- Covers a charging or service port on the side of an indoor carrier, and is lifted with one finger.
- Datum: the hinge's axis, level and 4 mm out from the shell. The pin is 4 mm thick.
- A fixed leaf lies on the shell, 58 mm wide and 56 mm long. Its outer face is 2 mm inboard of the axis. Its two knuckles, 4 mm in outer radius, take up the outer 10 mm at each end, which leaves 38 mm between them. There the leaf is cut away down to 6 mm below the axis, so that only the shell lies behind, 4 mm inboard of the axis.
- The port's round window is 30 mm across, centred 28 mm below the axis.
- The flap falls shut by its own weight and rests on the fixed leaf. Opened, it swings up across the laser scanner's slot, which is open from 8 to 46 mm above the axis. Without a stop, its end would lie against the shell above the slot.
- Shut, it may stand out no more than 11 mm from the axis, so that the bumpers touch a wall first.
- Painted to match the shell; 400 a year.

A finger needs something to hook, and the flap has little depth to offer it. The bottom edge is therefore folded inward into a lip 12.5 mm deep. Its tip rests on the fixed leaf below the window and holds the flap 8 degrees ajar. The bottom edge then stands 10.2 mm out from the axis, inside the limit of 11.

The piece is 1.5 mm DC01, laser-cut, dimpled, curled, folded and powder coated. At 52 x 50 mm it covers the window on all sides.

The hinge is curled from the same sheet, so nothing is welded on. Its bore is 4.4 mm for the 4 mm pin, which leaves room for paint and lets the flap drop freely. The knuckle is 36.8 mm long, with 0.6 mm of play at each end. Beside it the sheet is notched to 6 mm below the axis, clear of the fixed knuckles.

Swung right up, a flap with a plain face does not fall shut. Its centre of mass then lies 25 mm above the axis and about 1.5 mm to the shell's side of it, so the flap stays up and blocks part of the scanner's view. A dimple is therefore pressed 1.5 mm out of the outer face, 8 mm wide and centred 8 mm below the axis. When the flap swings up, the dimple meets the shell 6.4 mm above the axis, just below the slot. This holds the flap 11.5 degrees short of upright, with its centre of mass 3.7 mm outboard of the axis, and it drops when let go. The bore's play on the pin can take 1.8 degrees of that, which still leaves 2.9 mm. Shut, the dimple stands 6.6 mm out from the axis, less than the bottom edge.

The part in OpenSCAD (millimetres):

```openscad
// Flap.

$fn = 96;

eps = 0.01;
hinge_pin = 4;
flap_w = 52;
flap_l = 50;
flap_ajar = 8;
flap_t = 1.5;
leaf_w = 58;
leaf_t = 2;
knuckle_w = 10;
hinge_off = hinge_pin / 2 + leaf_t;
flap_bore = hinge_pin + 0.4;
knuckle_play = 0.6;
dimple_d = 8;
dimple_h = 1.5;
dimple_drop = 8;  // it meets the shell below the scanner's slot, and stops the flap short of upright

face = (flap_bore + flap_t) / 2;
lip = ((flap_l - flap_t) * sin(flap_ajar) + hinge_off - leaf_t) / cos(flap_ajar);

function arc(c, r, from, to, steps = 24) =
    [for (i = [0:steps]) let (a = from + (to - from) * i / steps) c + r * [cos(a), sin(a)]];

// The section of a sheet t thick, down from the hinge and bent to the inside radius r at the lip.
module band(t, r) {
    bend = [face - t / 2 - r, t + r - flap_l];
    polygon(concat(
        [[face + t / 2, 0]],
        arc(bend, r + t, 0, -90),
        [[-lip, -flap_l], [-lip, t - flap_l]],
        arc(bend, r, -90, 0),
        [[face - t / 2, 0]]
    ));
}

// Three quarters of a ring about the y axis; its leaf hangs from it on the +x side.
module knuckle(bore, t) {
    difference() {
        circle(bore / 2 + t);
        circle(bore / 2);
        translate([0, -2 * bore]) square(2 * bore);
    }
}

// Its lip is the finger grip, and rests on the leaf with the flap ajar.
module flap() {
    difference() {
        union() {
            rotate([90, 0, 0])
                linear_extrude(flap_w, center = true) {
                    knuckle(flap_bore, flap_t);
                    band(flap_t, flap_t);
                }
            // the dimple
            translate([face + flap_t / 2 - eps, 0, -dimple_drop])
                rotate([0, 90, 0]) {
                    cylinder(h = 2 * eps, r = dimple_d / 2 - eps);
                    translate([0, 0, eps])
                        cylinder(h = dimple_h, r1 = dimple_d / 2, r2 = dimple_d / 2 - dimple_h);
                }
        }
        // the hollow behind it
        translate([face - flap_t / 2 - eps, 0, -dimple_drop])
            rotate([0, 90, 0])
                cylinder(h = dimple_h + eps, r1 = dimple_d / 2 + eps, r2 = dimple_d / 2 - dimple_h);
        // room for the leaf's knuckles
        for (s = [0, 1])
            mirror([0, s, 0])
                translate([-1.5 * hinge_off, leaf_w / 2 - knuckle_w - knuckle_play, -1.5 * hinge_off])
                    cube([3 * hinge_off, flap_w, 3 * hinge_off]);
    }
}

flap();
```
